A graduated plate turns with the spindle of a dividing head, and the operator needs a fixed pointer to read it by. Take distances forward from the tilt axis and outwards from the spindle's axis.

The plate is 111 mm in diameter and its rear face is at 39.5 mm. Its degree marks run forward along the rim from the rear edge, and the shortest are 3.5 mm long. The pointer mounts on the body, which is round about the tilt axis with a radius of 73 mm. A tapped M5 hole there points 20 degrees forward of straight up. The body ends in a flat front at 31 mm.

The tip must lie parallel to the marks, close to the rim but never touching it, and leave the end of every mark in view. It carries no load beyond a wipe with a rag. Coolant and chips land on it daily. Quantity: 1,500 a year.

The pointer has to step down from the body's sloping top to the plate's rim. With no load to carry, thin sheet will do: 1.21 mm stainless steel, laser cut and bent twice, which stands up to coolant without a coating.

The foot is 12 mm wide, with a 5.5 mm hole for the M5 screw. It slopes forward at 20 degrees, as the hole does. The first bend, of 55 degrees, takes the finger down in front of the body. The second turns it back by 75 degrees, which brings the last leg parallel to the spindle and so to the marks.

That leg's underside is 56.05 mm from the spindle's axis. The rim is at 55.5 mm, so the gap is about 0.5 mm: close enough to read, and clear when the plate turns. The tip covers the first 2.9 mm of the rim, so even a 3.5 mm mark shows beyond it. The finger narrows from 4.5 mm to about 0.9 mm at its end.

The model, in OpenSCAD:

```openscad
// Pointer, drawn with its foot level.
// The origin is the hole's centre on the foot's underside, 73 mm from the tilt axis.
// X runs forward along the foot, and Z outwards along the screw; in place, the whole is tipped 20 degrees forward.

$fn = 96;

CLEAR_5 = 5.5;
POINTER_T = 1.21;
POINTER_W = 12;
POINTER_X = [-7, 5.5];
POINTER_ANGLE = 20;
FINGER_W = 4.5;
FINGER_LEGS = [7.5, 10.3, 7.5];
FINGER_DROP = 55;
BEND_R = 1.5 * POINTER_T;  // at the middle of the sheet
CORNER_R = 1;

function polar(radius, angle) = radius * [cos(angle), sin(angle)];

function reversed(points) = [for (i = [len(points) - 1 : -1 : 0]) points[i]];

function mirrored(half) = concat([for (p = half) [p.x, -p.y]], reversed(half));

function arc(centre, radius, from, to, steps = 24) =
    [for (i = [0 : steps]) centre + polar(radius, from + (to - from) * i / steps)];

knee = [FINGER_LEGS[0], POINTER_T / 2];
heel = knee + polar(FINGER_LEGS[1], -FINGER_DROP);
tip = heel + polar(FINGER_LEGS[2], POINTER_ANGLE);

// Centres of the two bends, on the bisectors of their corners
heel_turn = FINGER_DROP + POINTER_ANGLE;
knee_centre = knee + polar(BEND_R / cos(FINGER_DROP / 2), -90 - FINGER_DROP / 2);
heel_centre = heel + polar(BEND_R / cos(heel_turn / 2), 90 + (POINTER_ANGLE - FINGER_DROP) / 2);

// One face of the bent sheet, at a signed distance above its middle line
function sheet_face(d) = concat(
    [[POINTER_X[0], knee.y + d]],
    arc(knee_centre, BEND_R + d, 90, 90 - FINGER_DROP),
    arc(heel_centre, BEND_R - d, -90 - FINGER_DROP, -90 + POINTER_ANGLE),
    [tip + polar(d, POINTER_ANGLE + 90)]
);

module bent_sheet() {
    rotate([90, 0, 0])
        linear_extrude(POINTER_W, center = true)
            polygon(concat(sheet_face(POINTER_T / 2), reversed(sheet_face(-POINTER_T / 2))));
}

module plan() {
    difference() {
        union() {
            offset(r = CORNER_R)
                translate([POINTER_X[0] + CORNER_R, -POINTER_W / 2 + CORNER_R])
                    square([POINTER_X[1] - POINTER_X[0] - 2 * CORNER_R, POINTER_W - 2 * CORNER_R]);
            // The finger starts inside the plate and tapers to its tip
            polygon(mirrored([
                [POINTER_X[1] - CORNER_R, FINGER_W / 2],
                [heel.x + 1.5, FINGER_W / 2],
                [tip.x + 0.5, 0.3]
            ]));
        }
        circle(d = CLEAR_5);
    }
}

intersection() {
    bent_sheet();
    linear_extrude(2 * POINTER_W, center = true)
        plan();
}
```
